Job: one of two equal arms that carry the lower end of a rear tool lift on a farm robot. Each swings on a frame pivot and holds a hitch pin at its far end.

From the frame pivot:
- The hitch pin is 218.7 mm away. Both pins are 22 mm.
- Both run in flanged plain bushes of 25 mm outside diameter, with 13.5 mm of length under a 33 mm flange.
- A 50.8 mm square cross tube joins the two arms. It butts square on their inner faces, centred 80 mm from the pivot on the line between the pins.

Loads per arm: 5.7 kN along the line of the pins, either way, when shares hit a stone. With it comes 0.75 kN sideways at the hitch pin.

Soil, rain and fertiliser get everywhere. We build 40 arms a year.

Both pins and the tube lie on one line, so a flat plate is enough: S355, laser cut, 15.88 mm thick. That thickness holds the whole 13.5 mm of each bush.

The ends are round, with radius 40 mm at the pivot and 30 mm at the hitch pin, joined by straight tangents. Where the tube sits, the arm is about 36 mm to either side of the line. This leaves some 11 mm beyond the tube for the weld.

Sideways load decides more than pull. Beyond the tube the arm is free for 113 mm: 750 N × 113 mm = 85 Nm. On a section about 70 by 15.88 mm that is 29 MPa. The pull gives only 10 MPa across the hitch eye.

Welding the tube can turn the arms out of line. So the 25 mm bush seats are reamed through both arms afterwards. Holes cut at 25 mm would leave no metal for that, so the program draws the arm as the laser cuts it, with 23 mm holes. After welding they are bored in line and reamed to 25 H7, with 1 mm all round to bring them true.

CAD program (FreeCAD, mm):

```python
"""Lower arm."""

from math import acos, atan2, cos, degrees, dist, radians, sin

import FreeCAD as App
import Part
from FreeCAD import Vector

T16 = 15.88
BUSH22 = (22, 25, 33, 1.5)
BORE_STOCK = 2  # on the diameter; bored in line and reamed to 25 H7 after the tube is welded on
LOW_PIVOT = (835, 560)
HITCH_PIN = (1050, 600)
ARM_L = dist(LOW_PIVOT, HITCH_PIN)


def polar(origin, length, angle):
    """The point that lies length along a line at angle from origin."""
    return Vector(origin[0] + length * cos(radians(angle)), origin[1] + length * sin(radians(angle)), 0)


def heading(a, b):
    return degrees(atan2(b[1] - a[1], b[0] - a[0]))


def lobes(*discs):
    """A face round discs (x, y, radius) that are listed anticlockwise, joined by their tangents."""
    corners = []
    for a, b in zip(discs, discs[1:] + discs[:1]):
        way = heading(a, b) - degrees(acos((a[2] - b[2]) / dist(a[:2], b[:2])))
        corners.append((polar(a, a[2], way), polar(b, b[2], way), way))
    edges = []
    for (start, end, way), (after, _, next_way), disc in zip(corners, corners[1:] + corners[:1], discs[1:] + discs[:1]):
        edges.append(Part.LineSegment(start, end).toShape())
        middle = polar(disc, disc[2], way + (next_way - way) % 360 / 2)
        edges.append(Part.Arc(end, middle, after).toShape())
    return Part.Face(Part.Wire(edges))


def holes(shape, d, *centres):
    box = shape.BoundBox
    for x, y in centres:
        shape = shape.cut(Part.makeCylinder(d / 2, box.ZLength + 2, Vector(x, y, box.ZMin - 1)))
    return shape


def plate(face, thickness):
    """Extrudes the face to a plate about z = 0."""
    return face.translated(Vector(0, 0, -thickness / 2)).extrude(Vector(0, 0, thickness))


part = plate(lobes((0, 0, 40), (ARM_L, 0, 30)), T16)
part = holes(part, BUSH22[1] - BORE_STOCK, (0, 0), (ARM_L, 0))

result = part
Part.show(result)
```
